A router spindle's cooling channels are open on the outside. This part closes them and is also the barrel that the machine's clamp grips. Positions are from the front face of the body inside it.

- Clamp: 80 mm, h7.
- Body, as turned: 75.88 mm across up to 169 mm, bedded in this part with epoxy sealant, then a bare, dry collar of 78.44 mm h8 to the rear face at 175 mm.
- O-rings of 2 mm cord stand on 73 mm roots at 19 and 156 mm, and must not be cut as this part slides on from the front.
- Parts screwed to the body's two end faces must seat on the body alone.
- Water with corrosion inhibitor between 25 and 150 mm, at 3 bar.
- Earth contact with the collar.
- Barrel true to the bearings.
- Yearly need: 5,000.

Wet inside and clamped outside, this part is turned from 304 stainless tube and honed. The 76 mm bore leaves a 2 mm wall, and 3 bar stresses it to only 0.3 x 38 / 2 = 5.7 MPa.

The O-rings stand 77 mm across before they are squeezed. The bore therefore opens to 77.6 mm near the rear and closes to 76 mm over 3 mm, a lead-in of about 15° that presses the rings down gradually.

Behind it a 78.4 mm bore presses onto the collar with 0.04 mm nominal interference, which grips the sleeve's rear end and carries the earth. The bore is held to 78.37 to 78.40 mm, while an h8 collar may be turned as small as 78.394 mm. But before the sleeve goes on, the steel rear bearing seat is shrunk into the body's 50 mm H7 bore, inside the collar, with at least 50.06 - 50.025 = 0.035 mm of interference. By Lamé's formulas about 0.6 of that, 0.021 mm, reaches the outside, so even the smallest collar grows to 78.415 mm and keeps 0.015 mm of interference. Ahead of the collar the body is turned with 0.12 mm of play. The shrunk-in stator and the anodising take 0.08 mm of it, and the epoxy sealant fills the remaining 0.04 mm, so that the body can't rock in the clamped barrel. The step between the two bores stops against the collar. At 174.8 mm long, the sleeve ends 0.1 mm short of each joint face. The outside keeps stock until it is ground on the built body, true to the bearing seats.

CAD program (OpenSCAD, mm):

```openscad
// Sleeve. z = 0 is its own front end, 0.1 mm behind the body's front face; z points to the rear.

$fn = 180;

BODY_D = 80;
BARREL_L = 175;
SEAM = 0.3;
SET_BACK = 0.1;  // the sleeve ends short of the clamped faces
JACKET_D = 76;
COLLAR_D = 78.4;
COLLAR_L = 6;
MOUTH_D = 77.6;  // the sleeve's 15 degree lead-in for the O-rings
MOUTH_L = 3;

SLEEVE_L = BARREL_L - 2 * SET_BACK;
COLLAR_Z = BARREL_L - COLLAR_L;
MOUTH_Z = COLLAR_Z - SET_BACK;

module half_section() {
    polygon([
        // outside, bottom to top
        [BODY_D / 2 - SEAM, 0],
        [BODY_D / 2, SEAM],
        [BODY_D / 2, SLEEVE_L - SEAM],
        [BODY_D / 2 - SEAM, SLEEVE_L],
        // inside, top to bottom
        [COLLAR_D / 2, SLEEVE_L],
        [COLLAR_D / 2, MOUTH_Z],
        [MOUTH_D / 2, MOUTH_Z],
        [JACKET_D / 2, MOUTH_Z - MOUTH_L],
        [JACKET_D / 2, SEAM],
        [JACKET_D / 2 + SEAM, 0],
    ]);
}

module sleeve() {
    rotate_extrude() half_section();
}

sleeve();
```
